- Presses the outer rings of a gear pinion's two taper bearings home in a deep bore, and guides the bearing at the shaft's tail.
- Datum: the mouth of the bore in an aluminium beam; depths run inward. The bore is 42 mm, widened to 45.5 mm over the first 4 mm.
- The outer ring to be pressed lies 80 mm deep; its face runs from 38.4 to 42 mm diameter.
- A cover closes the mouth but has a 41.5 mm pocket over it. A shim 41 x 45 mm, about 0.5 mm thick and chosen by measure, goes under the cover.
- Inside turn an 18 mm shaft and a 32 mm nut at 71 to 77 mm depth.
- Tail bearing 15 x 32 x 9 mm, 2 to 11 mm deep; it must be free to move lengthwise.
- Gear thrust peaks at 9.3 kN. Grease.
- Two a robot, 600 a year.

The clamp must stay above 9.3 kN whatever the bearings' widths, so I treat the sleeve as a stiff spring. With the shim chosen to stand 0.08 mm proud, it holds about 13 kN. In 6061 the thin part gives 13,000 x 66 / (249 x 70,000) = 0.05 mm of that. Steel would give a third as much and make the force far more sensitive to the shim.

It is turned from tube, 79.6 mm long. A 38 mm bore clears the nut by 3 mm a side and matches the ring's face; the wall there is 2 mm, at 52 MPa. Toward the mouth the bore narrows to 32 mm for the tail bearing. It has no shoulder, so the shaft can grow with heat without touching the preload.

A 45 mm rim reaches metal outside the cover's pocket. It stops 1 mm above the widened bore's floor, so the force goes to the bearings alone. Seat and outside are cut in one chucking.

The model, in CadQuery:

```python
"""Clamp sleeve. The bore's mouth is at z = 0 and z points out of the bore, so depths are negative."""

import cadquery as cq

SLIP = 0.04  # comes off a pilot's diameter
NIP = 0.04  # counted once at each end of the sleeve: together the 0.08 by which the shim stands proud
SHIM = 0.5  # nominal; each shim is chosen by measure at assembly, in steps of 0.02

BEARING_32004 = (20, 42, 15)
CUP_SETBACK = 3
CUP_FRONT = 38
BEARING_6002, TAIL_BEARING_Z = (15, 32, 9), -11
WRIST_SPAN = 147
WRIST_STACK = 70
CLAMP_RIM = 45
CUP_SHIM_Z = NIP - SHIM

start = WRIST_STACK - WRIST_SPAN - CUP_SETBACK - NIP
edge = 0.3  # a chamfer on each corner that stands out

pilot_r = (BEARING_32004[1] - SLIP) / 2
rim_r = CLAMP_RIM / 2
rim_z = -3
bore_r = CUP_FRONT / 2
seat_r = BEARING_6002[1] / 2
seat_z = TAIL_BEARING_Z - 3

outside = [
    (pilot_r - edge, start),
    (pilot_r, start + edge),
    (pilot_r, rim_z),
    (rim_r - edge, rim_z),
    (rim_r, rim_z + edge),
    (rim_r, CUP_SHIM_Z - edge),
    (rim_r - edge, CUP_SHIM_Z),
]
inside = [
    (bore_r + edge, start),
    (bore_r, start + edge),
    (bore_r, seat_z),
    (seat_r + edge, seat_z),
    (seat_r, seat_z + edge),
    (seat_r, CUP_SHIM_Z - edge),
    (seat_r + edge, CUP_SHIM_Z),
]

result = (
    cq.Workplane("XZ")
    .polyline(outside + inside[::-1])
    .close()
    .revolve(360, (0, 0), (0, 1))
)
```
